Needed: a stop that ends the travel of a slag drawer by catching one of its rollers.

- The roller is 60 mm in diameter and 16 mm wide. It runs on a flat track beside a vertical wall 4 mm thick, 2 mm clear of it.
- Two M6 x 16 screws pass through that wall from outside. They are 22 mm apart along the track and 18 mm above it.
- The stop goes in after the drawer, from below, and must come out again to free it. No nut can be held on the drawer's side.
- A full drawer weighs 190 kg. Pushed home at 0.3 m/s and stopped within 2 mm, it brings a mean of 4.3 kN along the track. Steel parts spring, so the peak is twice that, about 8.6 kN.
- Slag dust and damp; 800 a year.

The roller touches the stop at the height of its axis, 30 mm above the track. The block is 36 mm high, so the roller meets a flat face and can't climb it.

It is sawn from 40 x 16 mm flat bar in S235, chamfered, drilled, tapped and zinc plated. The 16 mm thickness covers 14 of the roller's 16 mm. It also gives each screw 12 mm of thread, twice its diameter, with no nut.

The block's lower edge at the wall has a 6 mm chamfer at 45 degrees. Track and wall are the legs of a 40 x 40 x 4 mm angle, and a rolled one has a 6 mm radius in that corner: a square edge would hold the block 1.8 mm off both, and its threads would miss the wall's holes. The chamfer ends where the radius does; at 4 mm the radius would still stand 0.3 mm proud.

The blow's peak shears two M6 threads: 8600 / (2 x 20.1) = 214 MPa. It acts 12 mm above them, which adds 8600 x 12 / 22 / 20.1 = 233 MPa across. Together that is 316 MPa. Class 8.8 screws yield in shear at about 370 MPa, so they hold, but with little to spare; no lower class will do.

The part in CadQuery (millimetres):

```python
"""Pan stop. x = 0 is the outer face of the wall, y runs along the track, and z = 0 lies 4 mm below the track's surface."""

import cadquery as cq

RUNNER_T = 4
RUNNER_ROOT = 6  # radius in the corner of the rolled angle
DRAWER_STOP = (16, 40, 36)
DRAWER_STOP_SCREW_D = 6
DRAWER_STOP_SCREW_PITCH = 22

stop = (
    cq.Workplane("XY", origin=(RUNNER_T, 0, RUNNER_T))
    .box(*DRAWER_STOP, centered=(False, True, False))
    .edges("<X and <Z").chamfer(RUNNER_ROOT)  # the lower edge at the wall
    .faces(">X").workplane(origin=(0, 0, RUNNER_T + DRAWER_STOP[2] / 2))
    .rarray(DRAWER_STOP_SCREW_PITCH, 1, 2, 1)
    .hole(DRAWER_STOP_SCREW_D)
)

result = stop
```
